This is the shut-off element of a quarter-turn water valve with a 21 mm passage. It floats between two PTFE seats on the pipe's axis, each touching it on a ring from 21.5 to 23 mm in diameter, cut to a spherical radius of 17 mm. A stem above turns it through a flat tang, 5.35 mm thick and 13 mm long, whose lower end is 13.3 mm above the centre; the tang lies across the pipe when the valve is open, and passes up to 6 N m. Shut, water at 25 bar from either side must be able to push the piece along the pipe onto the far seat. Water reaches 120 °C, and the surface must not wear the seats. 200,000 are needed a year.

The seats fix the sphere at 34 mm. I turn it from thick free-cutting brass tube, which already has most of the bore, then mill the slot, polish, and plate with nickel and chrome for a hard, smooth surface.

The bore is 21 mm, like the passage. The ends are cut flat, 26 mm apart, and the edge between flat and sphere is rounded to 0.6 mm so that it does not shave the seats as it crosses them. Shut, whole sphere extends 6.5 degrees beyond the seats' contact ring, which covers play and stop errors.

The slot is 5.5 mm wide, 0.15 more than the tang, and runs right across, square to the bore. In the shut position it therefore lies along the pipe, and the ball can slide on the tang. Its floor, 13 mm above the centre, clears the tang by 0.3 mm and leaves 2.5 mm of metal over the bore.

The model, in CadQuery:

```python
"""Ball."""

import math

import cadquery as cq

BORE = 21
BALL_D, BALL_END, BALL_EDGE_R = 34, 13, 0.6
SLOT_W, SLOT_Z = 5.5, 13

end_r = math.sqrt((BALL_D / 2) ** 2 - BALL_END**2)  # radius of the ball's flat ends

ball = (
    cq.Workplane("XY")
    .moveTo(-BALL_END, BORE / 2)
    .lineTo(-BALL_END, end_r)
    .threePointArc((0, BALL_D / 2), (BALL_END, end_r))
    .lineTo(BALL_END, BORE / 2)
    .close()
    .revolve(360, (0, 0, 0), (1, 0, 0))
    .faces("<X or >X")
    .edges(cq.selectors.RadiusNthSelector(1))
    .fillet(BALL_EDGE_R)
)

# square to the bore, so that the shut ball floats onto its seat
slot = cq.Workplane("XY", origin=(0, 0, SLOT_Z)).box(
    SLOT_W, BALL_D, BALL_D, centered=(True, True, False)
)

result = ball.cut(slot)
```
